The first gear on a small DC motor, which turns at 7300 rpm under load and up to 9700 rpm free.
- Motor shaft: plain, Ø3, ending 16.8 mm from the motor's mounting face. It can be backed from behind while something is pressed on.
- Mating wheel: acetal, module 0.5, 51 teeth, profile shift −0.35. It stands 9.5 to 16.5 mm from the mounting face, with its axis 15.5 mm from the shaft's.
- The wheel can move a few tenths of a millimetre along its axis.
- Torque: 0.04 N m, and 0.07 N m when jammed, in both directions.
- The mesh should run quietly and needs backlash for a plastic wheel that swells with heat.
- Grease, −40 to 85 °C, 40,000 a year.

Centre distance and wheel leave 15.5 × 2/0.5 − 51 = 11 teeth. A profile shift of +0.35 all but avoids undercut at that number and matches the wheel's.

In a jam the teeth carry only 0.07/0.00275 = 25 N, against plastic. So the pinion is 42CrMo4 left unhardened, which avoids distortion. The blank is turned, drilled and reamed in one chucking and hobbed on its bore, so that the teeth run true at 9700 rpm.

There is no room for a key or a set screw: between bore and tooth roots only 0.8 mm of metal remains. The bore is therefore reamed to 2.98 mm and pressed on the 3 mm shaft. A countersink on the motor's side leads the shaft in.

The pinion is 7.6 mm wide, 0.3 mm more than the wheel at each side, so small end movements keep the full face in mesh. The teeth are cut 0.07 mm thin for backlash.

The model, in CadQuery:

```python
"""Motor pinion. Origin on its face toward the motor, 9.2 mm from the motor's mounting face; +Z points away from the motor."""

from math import acos, cos, degrees, pi, radians, sin, tan
import cadquery as cq

FIRST = (0.5, 11, 51, 0.35, 0.07)
PINION_ADDENDUM = 0.9
PINION_W = 7.6
PINION_BORE = 2.98


def slope(angle):
    return tan(radians(angle))


def polar(radius, angle, centre=(0, 0)):
    return centre[0] + radius * cos(radians(angle)), centre[1] + radius * sin(radians(angle))


def gear_outline(module, teeth, shift, thinned, addendum=1.0):
    """Involute teeth of 20 degrees, one of them centred on +X."""
    pitch_r = module * teeth / 2
    base_r, tip_r, root_r = pitch_r * cos(radians(20)), pitch_r + module * (addendum + shift), pitch_r - module * (1.25 - shift)

    def half_angle(r):
        pressure = acos(min(base_r / r, 1))
        thickness = module * (pi / 2 + 2 * shift * slope(20)) - thinned
        return degrees(thickness / 2 / pitch_r + slope(20) - radians(20) - tan(pressure) + pressure)

    foot_r = root_r + 0.25 * module
    radii = [foot_r + (tip_r - foot_r) * k / 4 for k in range(5)]
    shape = cq.Workplane("XY").moveTo(*polar(foot_r, -half_angle(foot_r)))
    for k in range(teeth):
        middle, step = 360 * k / teeth, 360 / teeth
        rising = [polar(r, middle - half_angle(r)) for r in radii]
        falling = [polar(r, middle + half_angle(r)) for r in reversed(radii)]
        shape = (
            shape.spline(rising[1:], includeCurrent=True)
            .threePointArc(polar(tip_r, middle), falling[0])
            .spline(falling[1:], includeCurrent=True)
            .threePointArc(polar(root_r, middle + step / 2), polar(foot_r, middle + step - half_angle(foot_r)))
        )
    return shape.close()


def pinion_outline(stage, grip=0.0):
    module, teeth, _, shift, thinned = stage
    return gear_outline(module, teeth, shift, thinned + grip, PINION_ADDENDUM)


pinion = (
    pinion_outline(FIRST)
    .extrude(PINION_W)
    .faces("<Z")
    .workplane(origin=(0, 0, 0))
    .cskHole(PINION_BORE, PINION_BORE + 2 * 0.3, 90)
)

result = pinion
```
